Balls leaving a linear guide's carriage must turn back into it at each end. Design the piece that turns them. Datum: the body's end face, the rail's foot and its centre plane; sizes are (out, up), on both sides.

1. 2 mm balls pass between (4.85, 4.5) and (8.08, 3.81), either way, at up to 1 m/s.
2. A separate inner guide, 0.8 mm thick above 6.1 mm, sits against the body. Its half-round walls, 0.95 mm in radius, stand 6.46 mm out and reach down to 2.75 mm.
3. A 0.4 mm wire leaves the body at (3.58, 4.5), curves outward 45 degrees on a 2.8 mm radius, then back on 1 mm. Its straight tail ends 3.8 mm from the body. It needs 0.1 mm of end play and must not swing.
4. Body: 20 mm wide, but 19.8 mm below a height of 5.3 mm; 2 to 10 mm up. Holes of 1.2 mm at (8.2, 8.1), through the guide and 2 mm deep in the body; M1.6 screws at (5.5, 7.9).
5. Seal plate: 1.26 mm locating holes at (8, 5).
6. Oil enters at (0, 8.2) and reaches both turns.
7. Rail 9 x 6.5 mm, with a ball groove of about 1 mm radius round (4.85, 4.5) in each side, and a 0.6 mm slot for the wire in the groove's floor; 100,000 a year.

Turns, wire seats and oil ways in one small piece suit injection moulding, and acetal runs well against steel balls. A ball at 1 m/s presses outward with only 0.02 N.

The channel is 2.2 mm across on a 1.65 mm radius. With 0.1 mm for the wire's play it reaches 2.85 mm deep, so a 4 mm cap keeps 1.15 mm behind it. All these forms open towards the body, along the mould's pull.

The wire's tail slides in a 0.45 mm seat. Two prongs straddle its ramp and stop it swinging, and a scoop behind backs it.

Pegs of 1.28 mm pass through the guide into the body and hold everything until the screws are in. Pips of 1.2 mm centre the seal plate. An oil groove runs from a 1.2 mm port, round each screw, to the turns. The outline stays inside the body's, and clears the rail by 0.25 mm. The scoop reaches 0.5 mm into the rail's groove, and clears it by 0.15 mm.

The part in CadQuery (millimetres):

```python
"""End cap."""

import cadquery as cq
from math import atan2, cos, degrees, hypot, radians, sin, sqrt

RAIL_W = 9
RAIL_H = 6.5
RAIL_CHAMFER = 0.3
RACE_Y, RACE_Z = 4.85, 4.5  # centre line of a loaded row
TURN_R, RETURN_D = 1.65, 2.2
LOOP_TILT = 12  # each loop slopes down and out, so that its return bore passes under the threads in the body's top
TURN_Y, TURN_Z = RACE_Y + TURN_R * cos(radians(LOOP_TILT)), RACE_Z - TURN_R * sin(radians(LOOP_TILT))
PEG_D, PEG_L, PEG_Y, PEG_Z = 1.2, 1.5, 8.2, 8.1  # locate guide and cap on the body, and hold them until the screws are in
PEG_GRIP = 0.08
SCREW_Y, SCREW_Z = 5.5, 7.9
SCREW_HOLE = 1.8
CAP_L, CAP_W, CAP_TOP, CAP_BOTTOM = 4, 19.6, 9.6, 2.2
CAP_CHAMFER, CAP_FOOT_CHAMFER = 0.7, 0.3
CAP_GAP = 0.25  # to the rail
SCOOP_X, SCOOP_R = 2.2, 0.85  # front and radius of the scoop, which begins behind the wire's ramp
FORK_X = 1.7  # two prongs before the scoop straddle the ramp, and keep the wire from swinging about its tails
BRIDGE_T, BRIDGE_Z = 0.8, 6.1
GUIDE_R = 1
GUIDE_Z = 2.7
OIL_D, OIL_Z = 1.2, 8.2
OIL_GROOVE_W, OIL_GROOVE_DEPTH, OIL_RING_D, OIL_DROP_Y = 0.6, 0.4, 2.7, 8.2
DRAFT = 0.6  # of the mouldings
WIRE_Y = 3.58
RAMP_R, RAMP_ANGLE, NECK_R = 2.8, 45, 1  # the ramp, and the bend back to the axis
TAIL_Y = WIRE_Y + (RAMP_R + NECK_R) * (1 - cos(radians(RAMP_ANGLE)))
WIRE_SEAT_W, END_PLAY = 0.45, 0.1  # the tails slide in their seats, so that no error of length bows the span
PIN_Y, PILOT_Z = 8, 5
PILOT_D = 1.2
PILOT_L = 0.5


def cap_blank():
    room_y, room_top = RAIL_W / 2 + CAP_GAP, RAIL_H + CAP_GAP
    room_chamfer = RAIL_CHAMFER + CAP_GAP * (2 - sqrt(2))
    half = [
        (room_y - room_chamfer, room_top),
        (room_y, room_top - room_chamfer),
        (room_y, CAP_BOTTOM),
        (CAP_W / 2 - CAP_FOOT_CHAMFER, CAP_BOTTOM),
        (CAP_W / 2, CAP_BOTTOM + CAP_FOOT_CHAMFER),
        (CAP_W / 2, CAP_TOP - CAP_CHAMFER),
        (CAP_W / 2 - CAP_CHAMFER, CAP_TOP),
    ]
    outline = half + [(-y, z) for y, z in reversed(half)]
    return cq.Workplane("YZ").polyline(outline).close().extrude(CAP_L, taper=DRAFT)


def turn_room():
    """The outer wall of a turn, about its own centre; it is set back as far as the wire's ramp can slide."""
    r = RETURN_D / 2
    bend = (
        cq.Workplane("YZ", origin=(END_PLAY, 0, 0))
        .moveTo(0, -r)
        .lineTo(-TURN_R, -r)
        .threePointArc((-TURN_R - r, 0), (-TURN_R, r))
        .lineTo(0, r)
        .close()
        .revolve(180, (0, 0), (0, 1))
    )
    return cq.Workplane("YZ").slot2D(2 * TURN_R + RETURN_D, RETURN_D).extrude(END_PLAY).union(bend)


def wire_seat():
    """Room for the wire's ramp, neck and tail."""
    angle = radians(RAMP_ANGLE)
    ramp_r, neck_r = RAMP_R + WIRE_SEAT_W / 2, NECK_R - WIRE_SEAT_W / 2
    return (
        cq.Workplane("XY", origin=(0, 0, RACE_Z))
        .moveTo(0, WIRE_Y - WIRE_SEAT_W / 2)
        .lineTo(END_PLAY, WIRE_Y - WIRE_SEAT_W / 2)
        .tangentArcPoint((ramp_r * sin(angle), ramp_r * (1 - cos(angle))))
        .tangentArcPoint((neck_r * sin(angle), neck_r * (1 - cos(angle))))
        .lineTo(CAP_L, TAIL_Y - WIRE_SEAT_W / 2)
        .lineTo(CAP_L, TAIL_Y + WIRE_SEAT_W / 2)
        .lineTo(0, TAIL_Y + WIRE_SEAT_W / 2)
        .close()
        .extrude(WIRE_SEAT_W / 2, both=True)
    )


# one half, mirrored below
cap = cap_blank().intersect(
    cq.Workplane("XY").box(3 * CAP_L, CAP_W, 2 * CAP_TOP, centered=(True, False, False))
)

# scoop and turn
scoop = (
    cq.Workplane("YZ", origin=(FORK_X, 0, 0))
    .center(RACE_Y, RACE_Z)
    .circle(SCOOP_R)
    .extrude(CAP_L - FORK_X)
)
turn = turn_room().rotate((0, 0, 0), (1, 0, 0), -LOOP_TILT).translate((0, TURN_Y, TURN_Z))
cap = cap.union(scoop).cut(turn)

# seat that forks the scoop, backs the wire's ramp and takes its tail
fork = (
    cq.Workplane("XY", origin=(0, 0, RACE_Z))
    .rect(2 * SCOOP_X, 2 * TAIL_Y)
    .extrude(WIRE_SEAT_W / 2, both=True)
)
cap = cap.cut(fork.union(wire_seat()))

# rebate and pocket for the return guide
rebate = cq.Workplane("XY", origin=(0, 0, BRIDGE_Z)).box(
    2 * BRIDGE_T, CAP_W, CAP_TOP, centered=(True, True, False)
)
pocket = cq.Workplane("XY", origin=(0, TURN_Y, GUIDE_Z)).circle(GUIDE_R).extrude(BRIDGE_Z - GUIDE_Z)
cap = cap.cut(rebate).cut(pocket)

# oil groove from the port, through a ring round the screw, to the turn
groove = (
    cq.Workplane("YZ")
    .center(SCREW_Y, SCREW_Z)
    .circle(OIL_RING_D / 2)
    .extrude(BRIDGE_T + OIL_GROOVE_DEPTH)
)
way = [(0, OIL_Z), (SCREW_Y, SCREW_Z), (OIL_DROP_Y, BRIDGE_Z + OIL_GROOVE_W), (OIL_DROP_Y, TURN_Z)]
for (y0, z0), (y1, z1) in zip(way, way[1:]):
    groove = groove.union(
        cq.Workplane("YZ")
        .center((y0 + y1) / 2, (z0 + z1) / 2)
        .slot2D(hypot(y1 - y0, z1 - z0) + OIL_GROOVE_W, OIL_GROOVE_W, degrees(atan2(z1 - z0, y1 - y0)))
        .extrude(BRIDGE_T + OIL_GROOVE_DEPTH)
    )
cap = cap.cut(groove)

# peg for the body and pip for the seal
peg = (
    cq.Workplane("YZ", origin=(-PEG_L, 0, 0))
    .center(PEG_Y, PEG_Z)
    .circle((PEG_D + PEG_GRIP) / 2)
    .extrude(PEG_L + BRIDGE_T)
)
pip = (
    cq.Workplane("YZ", origin=(CAP_L, 0, 0))
    .center(PIN_Y, PILOT_Z)
    .circle(PILOT_D / 2)
    .extrude(PILOT_L)
)
cap = cap.union(peg).union(pip).edges("<X or >X").chamfer(PEG_D / 8)
cap = cap.mirror("XZ", union=True)

screw_holes = (
    cq.Workplane("YZ")
    .pushPoints([(SCREW_Y, SCREW_Z), (-SCREW_Y, SCREW_Z)])
    .circle(SCREW_HOLE / 2)
    .extrude(CAP_L)
)
oil_port = cq.Workplane("YZ").center(0, OIL_Z).circle(OIL_D / 2).extrude(CAP_L)

result = cap.cut(screw_holes).cut(oil_port)
```
